- Job: holds a tracked robot's wheel frame at a fixed distance from the hull. Five of them carry each frame.
- Datum: the hull's outer face, with the piece's axis square to it.
- Neighbours: the hull side at 0 and the frame's inner plate at 47 mm. Both have a 6.6 mm hole on the axis. The hull side is 3 mm aluminium sheet; inside it, at each standoff, an upright 20 × 10 × 2 mm aluminium channel, 80 mm long, is welded on as a rib, and the screw passes through both.
- Load: up to 290 N vertically, 60 mm out from the hull face, when a wheel hits its bump stop.
- Room: wheels pass close by, so stay within 20 mm of the axis.
- Surroundings: open to grit and splashes behind the track.
- The frame must come off the hull for repair.
- Quantity: 1,500 a year.

This is a spacer that also works as a short cantilever. If one piece takes the whole load, the moment at the hull is 290 × 60 = 17.4 N m. An 18 mm round bar, less the hole for its screw, sees about 31 MPa from that, which is low for 6061-T6. The hull's 3 mm sheet is weaker than the bar, but the rib behind it spreads the moment, so no flange is needed. The end face matters as much. Before the joint can rock about its edge, 8.5 mm from the axis, the screw must give way at 17.4 / 0.0085 = 2.0 kN, and a tightened M6 clamps harder than that.

It is turned to 47 mm long, with an M6 thread 16 mm deep in each end. The core holes go 18 mm deep and leave 11 mm solid between them. Separate screws from each side let the frame come off. Both ends are alike, with 0.5 mm chamfers, so it can't be fitted the wrong way round. Anodising protects it from grit and wet.

The model, in CadQuery:

```python
"""Frame standoff."""

import cadquery as cq

PITCH = {2: 0.4, 2.5: 0.45, 3: 0.5, 4: 0.7, 5: 0.8, 6: 1.0}  # metric coarse threads
HULL_W = 320
TRACK_Y = 220
PLATE_T, PLATE_GAP = 3, 20
PLATE_FACE = PLATE_GAP / 2 + PLATE_T
FRAME_STANDOFF_D, FRAME_STANDOFF_L = 18, TRACK_Y - PLATE_FACE - HULL_W / 2


def tapped(body, face, d, depth):
    """Blind threads down from a face, over a core hole that is drilled two pitches deeper."""
    for diameter, deep in ((d, depth), (d - PITCH[d], depth + 2 * PITCH[d])):
        body = body.faces(face).workplane(centerOption="CenterOfBoundBox").hole(diameter, deep)
    return body


standoff = (
    cq.Workplane("XY")
    .circle(FRAME_STANDOFF_D / 2)
    .extrude(FRAME_STANDOFF_L)
    .faces("<Z or >Z")
    .edges()
    .chamfer(0.5)
)
for face in (">Z", "<Z"):
    standoff = tapped(standoff, face, 6, 16)

result = standoff
```
